In each pole of an isolator a sprung pair of these bridges two fixed blades and carries 115 A, half in each. A plastic carrier slides the pair sideways on and off the blades by 13 mm. Three poles need six pieces, or 24,000 a year.

Neighbours, in mm, from the middle of the carrier's web:

- Web: 2.4 thick and 10 long, with a pip on each face, 2.7 in diameter and 0.9 high. The window above it is 6.2 wide.
- Spring: bore 3.8, 7.2 long as fitted, under a seat 9.2 above the web. It presses with 12 N when the switch is closed.
- Blades: 3 thick, their ends 14 apart, each with its leading edge bevelled to 0.6.
- Arc plates: their notches leave a passage 27 long and 11 high.

The piece must find the blades even if they sit 1 mm too high or low. It switches under load, in grease, and is fitted by hand.

This is a small copper bar, blanked from strip and silver plated for low contact resistance.

At 25 mm long it overlaps each blade by 5.5 mm and stays 1 mm inside the arc plates' passage at each end. It is 6 mm wide, for the carrier's window. The room between web and spring seat, less the spring, leaves 2 mm of thickness.

A half-sheared pip, 3 mm across and 1 mm high, centres the spring. The hollow behind it drops over the carrier's pip, so one press stroke locates both sides. The hollow leaves about 6 × 2 − 3 × 1 − 0.5 = 8.5 mm² for 57.5 A, or 6.8 A/mm², over only 3 mm of length.

The pair rests closer than the blade is thick, so each contact must climb 0.3 mm. A 12° bevel, 1.5 mm wide, falls 0.32 mm and leads it up. With the blade's thin nose it forgives 1.2 mm either way as it enters. But with the blades 1 mm off, one contact of the pair rests on the web, 0.7 mm clear of them, and the other carries all 115 A, or 13.5 A/mm². That one has also climbed 1.3 mm, clear of the carrier's 0.9 mm pip, and can slip lengthwise. So at 1 mm off the pair finds the blades but fails to share the current. The seats are drawn to put the blades level with the web's middle, and both contacts press only while the error is under 0.3 mm. Nothing yet limits that error: before the piece is made, the designers of the switch's base, cover and carrier must set tolerances that together hold the blades within 0.2 mm of that middle. Then each contact climbs between 0.1 and 0.5 mm, so both press and each stays on its pip. Both long edges are bevelled, so the piece fits either way round.

The model, in build123d:

```python
"""Moving contact. Z from its contact face, which rests on the web, 1.2 mm from the web's middle."""

from math import radians, tan
from build123d import *

DRAFT = 0.7
CUT = Mode.SUBTRACT
BRIDGE_W = 6
BRIDGE_L = 25
BRIDGE_T = 2
BRIDGE_BEVEL = 1.5
BRIDGE_ANGLE = 12
PIP_D = 3
PIP_H = 1
BRIDGE_DROP = BRIDGE_BEVEL * tan(radians(BRIDGE_ANGLE))


def post(d, z0, z1, at=((0, 0),), taper=0, mode=Mode.ADD):
    """Round bosses or holes from z0 to z1, which narrow on the way by the taper."""
    r, h = d / 2, abs(z1 - z0)
    planes = [Plane((x, y, z0), x_dir=(1, 0, 0), z_dir=(0, 0, z1 - z0)) for x, y in at]
    add([Solid.make_cone(r, r - h * tan(radians(taper)), h, plane) if taper else Solid.make_cylinder(r, h, plane) for plane in planes], mode=mode)


def pad(w, h, z0, z1, at=((0, 0),), taper=DRAFT, mode=Mode.ADD, r=0):
    """Rectangular ribs or pockets, likewise; r rounds their corners."""
    faces = [Face.make_rect(w, h, Plane((x, y, z0), x_dir=(1, 0, 0), z_dir=(0, 0, z1 - z0))) for x, y in at]
    extrude([face.fillet_2d(r, face.vertices()) if r else face for face in faces], abs(z1 - z0), taper=taper, mode=mode)


with BuildPart() as p:
    pad(BRIDGE_W, BRIDGE_L, 0, BRIDGE_T, taper=0, r=BRIDGE_T / 2)
    with BuildSketch(Plane.XZ):  # lead-in on both edges, so that it fits either way round
        Polygon((BRIDGE_W / 2, 0), (BRIDGE_W / 2, BRIDGE_DROP), (BRIDGE_W / 2 - BRIDGE_BEVEL, 0), align=None)
        mirror(about=Plane.YZ)
    extrude(amount=BRIDGE_L, both=True, mode=CUT)
    post(PIP_D, BRIDGE_T, BRIDGE_T + PIP_H)  # a half-sheared pip centres the spring
    post(PIP_D, 0, PIP_H, mode=CUT)

result = p.part
```
